- Quick-release clamp plate over a hand plane's blade; works as a lever about a fixed screw. Datum: the screw's axis, at the level of the crest it presses on.
- Screw: 7.14 mm shank, 11 mm head, underside 8 mm up. The plate goes on and off with the screw in place.
- Crest: a rounded ridge across the blade, 49.6 mm down the slope, to be pressed over nearly its full 50.8 mm. Shavings climb over the plate there.
- Up the slope: a cam lever 5.6 mm thick on a 3 x 20 mm spring pin, at 47.5 mm, 5.5 up; a leaf spring 19 mm wide and 0.6 thick beneath, held by a 4 mm rivet at 10.5 mm.
- Side walls 55 mm apart.
- Screw pull 570 N, shared about equally by crest and cam.
- Visible, handled; 20,000 a year.

The plate is a short, stiff lever with a shaped top, so it is sand cast in grey iron. Lip, spring seat, screw hole and cam slot are milled, and it is nickel plated.

At the lip it is 50 mm wide, to press along the crest, and only 2.6 mm thick, so that shavings ride over it. It thickens to 8 mm at the screw and narrows to a neck about 21 mm wide for the cam.

The screw hole is kidney-shaped. Its 15.5 mm end passes the 11 mm head; after a 13 mm slide the 7.8 mm end holds under it.

Bending is high at the spring's rivet hole: 285 N x 37 mm on 26 x 7.2 mm gives about 47 MPa, moderate for grey iron. The nose is hollowed beneath to save weight, with two ribs left in it.

The spring lies in a seat 0.8 mm deep, and the cam runs in a 6 mm slot.

The part in FreeCAD (millimetres):

```python
"""Lever cap.
The origin is the middle of the lip's front edge, on the underside; y runs up the slope, z away from the blade.
The brief's datum, on the screw's axis, is at y = 52.5, z = 0."""

import math

import FreeCAD as App
import Part
from FreeCAD import Vector


def both_sides(half):
    """A symmetric outline from its right half. A corner is (x, y), or (x, y, radius) where it is rounded."""
    return [*half, *[(-x, *rest) for x, *rest in reversed(half)]]


PIN_D = 3
RIVET_PLAY = 0.2
CAP_W, CAP_NECK, CAP_L, CAP_SHOULDER, CAP_SEAT, CAP_LIP = 50, 21, 107, 45, 52.5, 6.5
CAP_LIP_T, CAP_T, CAP_HIGH, CAP_DRAFT = 2.6, 8, 11.5, 3
CAP_PARTING = App.Placement(Vector(0, 0, 1.4), App.Rotation(Vector(1, 0, 0), 3.5))
CAP_SIDE = [(12, 5.8, 40), (36, CAP_T, 100), (62, CAP_T, 100), (CAP_L + 1, CAP_HIGH)]
CAP_PLAN = both_sides([(CAP_W / 2, -4), (CAP_W / 2, CAP_SHOULDER), (CAP_NECK / 2 + 0.5, 69, 60), (CAP_NECK / 2 + 0.3, CAP_L + 4)])
CAP_HOLLOW, HOLLOW_DEPTH = both_sides([(22, CAP_LIP, 3), (22, 46, 4.5), (13.5, 46, 3.5), (10, 27.5, 8)]), 3.6
CAP_RIB_X, CAP_RIB_ANGLE, CAP_RIB_L = 14.5, 18, 27
KIDNEY_AT, KIDNEY_D, KIDNEY_W, KIDNEY_R, KIDNEY_BEND = 39.5, 15.5, 7.8, 12, 40
CAM_AT = 100
CAM_H = 5.5
CAM_SLOT = 6
CAM_SLOT_AT = 90
SPRING_W = 19
SPRING_FROM = 57.5
SPRING_SEAT = 0.8
SPRING_POCKET = both_sides([(SPRING_W / 2 + 0.5, SPRING_FROM - 0.5, 1.5), (SPRING_W / 2 + 0.5, 74), (12.2, 80, 3), (12.2, CAP_L + 4)])
SPRING_RIVET_AT = 63
SPRING_RIVET_D = 4
SPRING_RIVET_SINK = 6.5


def with_directions(corners):
    """Each corner's point, the directions into and out of it, and its radius, if any, in a list."""
    points = [Vector(c[0], c[1], 0) for c in corners]
    for i, point in enumerate(points):
        into = (point - points[i - 1]).normalize()
        out = (points[(i + 1) % len(points)] - point).normalize()
        yield point, into, out, list(corners[i][2:])


def rounded(corners):
    """A closed wire through corners, rounded where they have a radius."""
    turns = []
    for point, into, out, radius in with_directions(corners):
        if radius:
            half = into.getAngle(out) / 2
            reach = radius[0] * math.tan(half)
            middle = point + (out - into).normalize() * (radius[0] / math.cos(half) - radius[0])
            turns.append([point - into * reach, middle, point + out * reach])
        else:
            turns.append([point])
    edges = []
    for turn, following in zip(turns, turns[1:] + turns[:1]):
        if len(turn) == 3:
            edges.append(Part.Arc(*turn).toShape())
        edges.append(Part.LineSegment(turn[-1], following[0]).toShape())
    return Part.Wire(edges)


def inset(corners, distance):
    """A counterclockwise outline moved inwards; the roundings keep their centres."""
    moved = []
    for point, into, out, radius in with_directions(corners):
        step = distance / (1 + into.dot(out))
        grow = -math.copysign(distance, into.cross(out).z)
        moved.append((
            point.x - (into.y + out.y) * step,
            point.y + (into.x + out.x) * step,
            *[r + grow for r in radius],
        ))
    return moved


def drafted(corners, heights, draft):
    """A plan at z = 0, narrowing with the draft towards the other heights."""
    slope = math.tan(math.radians(draft))
    sections = [rounded(inset(corners, abs(z) * slope)).translated(Vector(0, 0, z)) for z in heights]
    return Part.makeLoft(sections, True, True)


def across(corners, width):
    """A side view (y, z), extruded evenly to both sides."""
    solid = Part.Face(rounded(corners)).extrude(Vector(0, 0, width))
    # x, y, z become y, z, x
    solid.Placement = App.Placement(Vector(-width / 2, 0, 0), App.Rotation(Vector(1, 1, 1), 120))
    return solid


def parted(corners):
    """A plan of the lever cap, drafted both ways from the mould's parting."""
    solid = drafted(corners, [-8, 0, 8], CAP_DRAFT)
    solid.Placement = CAP_PARTING
    return solid


def kidney():
    """The hole that passes the screw's head and bends round to its seat."""
    bend = math.radians(KIDNEY_BEND)
    centre = Vector(-KIDNEY_R * math.cos(bend), CAP_SEAT - KIDNEY_R * math.sin(bend), 0)

    def at(radius, angle, ahead=0):
        return centre + Vector(
            radius * math.cos(angle) - ahead * math.sin(angle),
            radius * math.sin(angle) + ahead * math.cos(angle),
            0,
        )

    inner, outer = KIDNEY_R - KIDNEY_W / 2, KIDNEY_R + KIDNEY_W / 2
    arcs = [
        Part.Arc(at(outer, -bend / 2), at(outer, bend / 4), at(outer, bend)),
        Part.Arc(at(outer, bend), at(KIDNEY_R, bend, KIDNEY_W / 2), at(inner, bend)),
        Part.Arc(at(inner, bend), at(inner, bend / 4), at(inner, -bend / 2)),
        Part.Arc(at(inner, -bend / 2), at(KIDNEY_R, -bend / 2, -KIDNEY_W / 2), at(outer, -bend / 2)),
    ]
    slot = Part.Face(Part.Wire([arc.toShape() for arc in arcs])).extrude(Vector(0, 0, CAP_HIGH))
    hole = Part.makeCylinder(KIDNEY_D / 2, CAP_HIGH, Vector(0, KIDNEY_AT, 0)).fuse(slot).removeSplitter()
    cusp = Vector(-1, KIDNEY_AT + KIDNEY_D / 2, CAP_HIGH / 2)
    edge = min(hole.Edges, key=lambda e: e.CenterOfMass.distanceToPoint(cusp))
    return hole.makeFillet(1, [edge])


# The lever cap before it is machined
cap = across([(0, 0), (0, CAP_LIP_T), *CAP_SIDE, (CAP_L + 1, 0)], CAP_W + 2).common(parted(CAP_PLAN))
to_parting = CAP_PARTING.inverse()
top_edges = [
    e
    for e in cap.Edges
    if abs(e.CenterOfMass.x) > CAM_SLOT
    and abs(e.tangentAt((e.FirstParameter + e.LastParameter) / 2).z) < 0.9
    and to_parting.multVec(e.CenterOfMass).z > 0.5
]
cap = cap.makeFillet(1.5, top_edges)

# The end is rounded, from the side and from above
cap = cap.common(across([(-5, -5), (CAP_L - 0.3, -5), (CAP_L, CAP_HIGH, 4), (-5, CAP_HIGH)], CAP_W + 2))
cap = cap.common(parted(both_sides([(CAP_W, -5), (CAP_W, CAP_SHOULDER), (CAP_NECK / 2 - 1, CAP_L + 0.5, 5)])))

# The hollow under the nose, and its two ribs
below_roof = Part.makeBox(2 * CAP_L, 2 * CAP_L, 20, Vector(-CAP_L, -CAP_L, -20))
below_roof.Placement = App.Placement(Vector(0, CAP_LIP, 0.5), App.Rotation(Vector(1, 0, 0), 5.5))
hollow = drafted(CAP_HOLLOW, [0, HOLLOW_DEPTH], 28).common(below_roof)
rib_points = [Vector(x, 0, z) for x, z in both_sides([(0.5, 0.7), (4, 5)])]
rib = Part.Face(Part.makePolygon(rib_points + rib_points[:1])).extrude(Vector(0, CAP_RIB_L, 0))
for side in (1, -1):
    hollow = hollow.cut(
        rib.rotated(Vector(0, 0, 0), Vector(0, 0, 1), side * CAP_RIB_ANGLE).translated(
            Vector(side * CAP_RIB_X, CAP_LIP + 0.5, 0)
        )
    )
cap = cap.cut(hollow)

cap = cap.cut(kidney())

# Seat for the spring, slot for the cam
cap = cap.cut(Part.Face(rounded(SPRING_POCKET)).extrude(Vector(0, 0, SPRING_SEAT)))
slot_end = CAM_SLOT_AT + CAM_SLOT / 2
cam_slot = Part.makeCylinder(CAM_SLOT / 2, 15, Vector(0, slot_end, 0)).fuse(
    Part.makeBox(CAM_SLOT, 30, 15, Vector(-CAM_SLOT / 2, slot_end, 0))
)
cap = cap.cut(cam_slot)

# Hole for the cam's pin
cap = cap.cut(Part.makeCylinder(PIN_D / 2, 2 * CAP_NECK, Vector(-CAP_NECK, CAM_AT, CAM_H), Vector(1, 0, 0)))

# Countersunk hole for the spring's rivet
rivet_r, sink_r = (SPRING_RIVET_D + RIVET_PLAY) / 2, SPRING_RIVET_SINK / 2
sink_from = CAP_T - (sink_r - rivet_r)
rivet_hole = Part.makeCylinder(rivet_r, sink_from, Vector(0, SPRING_RIVET_AT, 0)).multiFuse([
    Part.makeCone(rivet_r, sink_r, CAP_T - sink_from, Vector(0, SPRING_RIVET_AT, sink_from)),
    Part.makeCylinder(sink_r, CAP_HIGH - CAP_T, Vector(0, SPRING_RIVET_AT, CAP_T)),
])
cap = cap.cut(rivet_hole)

result = cap.removeSplitter()
Part.show(result)
```
